A camera cradle swings between two bearings, and this piece joins the undriven one to the end of the camera platform. From the tilt axis, with x to the rear and z up, the bearing's 88 mm flange has a spigot 36 across and 2 high, an O-ring of 77 x 1.5 in its face and six M4 threads right through it on a 64 mm circle, the first at 30°; the platform's end stands 8 mm inside the flange's face and has two M5 threads at x 53 and 83, z -77, which must be adjustable by 10 mm up and 22 mm down to balance the camera. It works in rain, the camera's cover comes within 13 mm of the flange's face, a crash stop puts 1.25 kN on it in its own plane, and ten are needed a year.

With 8 mm between flange and platform, a flat plate fills the gap, and ten a year are simply milled from aluminium plate. It stays about 4 mm clear of the camera's cover. The heads of the six M4 screws stand 4 mm out of the plate where the gap is 5 mm, which leaves them about 1 mm.

Its upper end is a disc of 88 mm, like the flange, with a 36 mm recess for the spigot and six clearance holes. The disc covers the flange's O-ring, and the six screws need sealing rings under their heads, or rain gets through their threads to the bearing. From there the plate tapers to 46 mm at its foot, at z -112. Two upright slots, 5.5 mm wide and 32 mm between centres, give the platform its whole travel.

The crash load acts at most 120 mm from the clamped screws: 150 N m. With the screws at their lowest, the plate is 58 mm wide there and has 3,500 mm³ across the slots, so it sees 43 MPa, well below the alloy's yield. The screws hold by friction and may slip in such a stop, after which the camera has to be balanced again.

The part in FreeCAD (millimetres):

```python
"""Idler cheek."""

import math
import FreeCAD as App
import Part
from FreeCAD import Vector

BARREL_D = 88
BARREL_L = 84
RING_T = 10
OUTPUT_T = 8
OUTPUT_GAP = 1
OUTPUT_Z = -(RING_T + OUTPUT_GAP + OUTPUT_T)
OUTPUT_PCD = 64
SPIGOT_D = 36
SPIGOT_H = 2
TINE_Y = 150
SIDE_Y = TINE_Y - BARREL_L / 2 + OUTPUT_Z
SLIDE_X = 68
SLIDE_W = 42
PLATFORM_Z = -70
PLATFORM_T = 14
PLATFORM_PITCH = 30
BALANCE_TRAVEL = (-10, 22)
CHEEK_T, CHEEK_LOW, CHEEK_Z = 8, -112, PLATFORM_Z - PLATFORM_T / 2
CLEAR = {3: 3.4, 4: 4.5, 5: 5.5, 6: 6.6, 8: 9, 10: 11}
NEAR = Vector(0, -1, 0)


def sind(angle):
    return math.sin(math.radians(angle))


def cosd(angle):
    return math.cos(math.radians(angle))


def circle_of(pcd, count, z=0, start=0):
    return [(pcd / 2 * cosd(start + 360 * k / count), pcd / 2 * sind(start + 360 * k / count), z) for k in range(count)]


def holes(points, d, depth):
    return [Part.makeCylinder(d / 2, depth, Vector(*p), NEAR) for p in points]


OUTPUT_HOLES = [(x, z) for x, z, _ in circle_of(OUTPUT_PCD, 6, 0, 30)]
PLATFORM_HOLES = [SLIDE_X + s * PLATFORM_PITCH / 2 for s in (-1, 1)]


def balance_slots(*screws):
    """Slots in which the platform's screws at these heights go through their travel."""
    top, low = max(screws) - BALANCE_TRAVEL[0], min(screws) - BALANCE_TRAVEL[1]
    w = CLEAR[5] / 2
    slots = []
    for x in PLATFORM_HOLES:
        a, b = Vector(x - w, SIDE_Y, low), Vector(x + w, SIDE_Y, low)
        c, d = Vector(x + w, SIDE_Y, top), Vector(x - w, SIDE_Y, top)
        wire = Part.Wire([
            Part.Arc(a, Vector(x, SIDE_Y, low - w), b).toShape(),
            Part.LineSegment(b, c).toShape(),
            Part.Arc(c, Vector(x, SIDE_Y, top + w), d).toShape(),
            Part.LineSegment(d, a).toShape(),
        ])
        slots.append(Part.Face(wire).extrude(NEAR * CHEEK_T))
    return slots


r, left, right = BARREL_D / 2, SLIDE_X - SLIDE_W / 2 - 2, SLIDE_X + SLIDE_W / 2 + 2
outline = [(r * cosd(225), r * sind(225)), (left, CHEEK_LOW), (right, CHEEK_LOW), (right, -r * 0.7), (r * cosd(45), r * sind(45))]
points = [Vector(x, SIDE_Y, z) for x, z in outline]
arm = Part.Face(Part.makePolygon(points + points[:1])).extrude(NEAR * CHEEK_T)
mid_y = SIDE_Y - CHEEK_T / 2
corners = [e for e in arm.Edges if e.CenterOfMass.x > r and abs(e.CenterOfMass.y - mid_y) < 0.01]
arm = arm.makeFillet(6, corners)

disc = Part.makeCylinder(r, CHEEK_T, Vector(0, SIDE_Y, 0), NEAR)
cheek = arm.fuse(disc).removeSplitter()
cheek = cheek.cut(
    balance_slots(CHEEK_Z)
    + holes([(0, SIDE_Y, 0)], SPIGOT_D, SPIGOT_H + 0.5)
    + holes([(x, SIDE_Y, z) for x, z in OUTPUT_HOLES], CLEAR[4], CHEEK_T)
)

result = cheek.removeSplitter()
Part.show(result)
```
